- Two of these, side by side, hold a washable wiping cloth under a small robot vacuum.
- The robot's flat underside is 5 mm above the floor.
- The cloth is microfibre, 145 wide, 45 deep and 3 thick, centred from side to side, with its middle 29.5 mm behind the robot's centre. Its leading edge must stay off the floor, so that the driven wheels keep their load. Its tail must trail freely.
- A battery door begins 71 mm left of the centreline, and must stay free to open.
- The owner peels the cloth off by hand for washing and puts it back. The holder must stay on the robot.
- Dry floors with dust; 400,000 pieces a year.

The cloth must come off often and the holder never, so this is self-adhesive hook tape: adhesive toward the robot, hooks toward the microfibre. It needs no mould and no feature in the underside, only a steel-rule die.

Thickness decides the ride height. Of the 5 mm under the robot, the cloth takes 3 and the tape 1, which leaves the leading edge 1 mm above the floor.

Each strip is 65 x 15 mm. Two of them hold 130 mm of the cloth's 145 mm edge, and with a 10 mm gap in the middle they end 70 mm out, 1 mm short of the battery door. The cloth itself reaches 72.5 mm out and laps 1.5 mm over the door. So the door is not free to open while the cloth is on, and that need is missed. Only 2.5 mm of cloth stands beyond the tape, too little to fold back at 3 mm thick, so the owner has to peel that end off first. The cloth must be cut to 140 mm wide: it then ends level with the tape, 70 mm out and 1 mm short of the door, and the strips stay as they are. The 15 mm depth grips only the front third of the cloth, so the rest hangs down and trails by its own weight.

The corners have a 2 mm radius, because a sharp corner is the first to lift when the cloth is peeled.

CAD program (build123d, mm):

```python
"""Cloth sticker."""

from functools import cache
from build123d import *

DRAFT = 1
STICKER = (65, 15)
STICKER_T = 1
PAD_ROUND = 2


def rounded(size, radius, at=(0, 0), grow=0):
    with BuildSketch() as sketch:
        with Locations(at):
            if radius:
                RectangleRounded(size[0] + 2 * grow, size[1] + 2 * grow, radius + grow)
            else:
                Rectangle(size[0] + 2 * grow, size[1] + 2 * grow)
    return sketch.sketch


def pad(sketch, z0, z1, draft=DRAFT, mode=Mode.ADD):
    """A sketch at height z0, extruded up or down to z1 and narrowing by the draft."""
    rising = extrude(Pos(Z=z0) * sketch, abs(z1 - z0), dir=(0, 0, 1), taper=draft, mode=mode if z1 > z0 else Mode.PRIVATE)
    return rising if z1 > z0 else mirror(rising, Plane.XY.offset(z0), mode=mode)


@cache
def make_cloth_sticker():
    """Self-adhesive hook tape. It holds the cloth's leading edge clear of the floor, so that the wheels keep their load."""
    with BuildPart() as sticker:
        pad(rounded(STICKER, PAD_ROUND), 0, STICKER_T, 0)
    return sticker.part


result = make_cloth_sticker()
```
